A weight of about 14 g sits on the deck of our contest robot, and three sensors are fastened to it. Coordinates in mm: x from the centreline, y from the front edge, z from the floor.

The deck is at z 6. Sheet armour ends at y 10, and may flex back 0.2. Behind is a wall at y 18.8, with a recess 8.6 wide that runs to y 20.8. Side walls stand at x ±21.2, and round posts of 4.6 diameter at (±20.3, 19.9).

Two forward-looking sensors rest on top at z 12, each held by an M2 screw from above at (±9, 14.7). A third hangs below the deck on an M2 screw from below at (0, 18.1), which reaches z 9.2. Its leads come up within x ±3.5, as far back as y 13.8. M2 screws at (±17.6, 16) pass through to a tapped plate under the deck. Quantity: 200 a year.

From deck to sensors is 6 mm, so I use 6 mm S235 plate, laser cut, with the holes drilled and tapped in a jig. It is powder coated with the holes plugged. In this outline it weighs about 14 g.

The plate is 41.6 mm wide and runs from y 10.5 to 18.5. That is 0.5 mm behind the armour, more than it flexes, and 0.3 mm ahead of the wall. The rear corners are cut away round the posts with the same 0.3 mm.

A notch 8 mm wide, back to y 14.5, lets the leads rise. Behind it a tongue of the same width reaches into the recess to y 20.5, which puts enough steel round the third sensor's screw at y 18.1.

That hole and the two for the upper sensors are tapped M2, so the steel serves as their nut. The outer pair is drilled 2.3 mm, to let the clamping screws pass.

CAD program (build123d, mm):

```python
"""Upper ballast. Its underside is on z = 0, which is the deck, 6 above the floor; x and y are the robot's."""

from build123d import *

SIDES = (1, -1)  # left, right
M2 = 2
M2_CLEAR = 2.3
HOUSING_FRONT = 18.8
CRADLE_PLAY = 0.1
BOSS_D = 4.6
BALLAST_Y = 16
BALLAST_HOLES = 35.2
UPPER_L, UPPER_FRONT, UPPER_T, UPPER_R = 41.6, 10.5, 6, 0.6
UPPER_GAP = 0.3  # to the chassis
UPPER_NOTCH = (8, 14.5)  # width and end, for the line sensor's leads
TONGUE_W, TONGUE_END = 8, 20.5  # takes the line sensor's screw
LINE_SCREW_Y = 18.1
SENSOR_L = 8
SENSOR_X, SENSOR_Y = 9, HOUSING_FRONT - CRADLE_PLAY - SENSOR_L / 2
FRONT_POST = (20.3, 19.9)


def pair(x, y):
    return [(s * x, y) for s in SIDES]


SENSOR_SCREWS = pair(SENSOR_X, SENSOR_Y)
UPPER_THREADS = [*SENSOR_SCREWS, (0, LINE_SCREW_Y)]
BALLAST_SCREWS = pair(BALLAST_HOLES / 2, BALLAST_Y)


def upper_ballast_outline():
    from_front = (Align.CENTER, Align.MIN)
    with BuildSketch() as outline:
        with Locations((0, UPPER_FRONT)):
            Rectangle(UPPER_L, HOUSING_FRONT - UPPER_GAP - UPPER_FRONT, align=from_front)
            Rectangle(TONGUE_W, TONGUE_END - UPPER_FRONT, align=from_front)
            Rectangle(UPPER_NOTCH[0], UPPER_NOTCH[1] - UPPER_FRONT, align=from_front, mode=Mode.SUBTRACT)
        with Locations(*pair(*FRONT_POST)):
            Circle(BOSS_D / 2 + UPPER_GAP, mode=Mode.SUBTRACT)
        fillet(outline.vertices(), UPPER_R)
    return outline.sketch


outline = upper_ballast_outline()
with BuildPart() as ballast:
    extrude(outline, amount=UPPER_T)
    with Locations(*BALLAST_SCREWS):
        Hole(M2_CLEAR / 2)
    with Locations(*UPPER_THREADS):
        Hole(M2 / 2)  # tapped M2

result = ballast.part
```
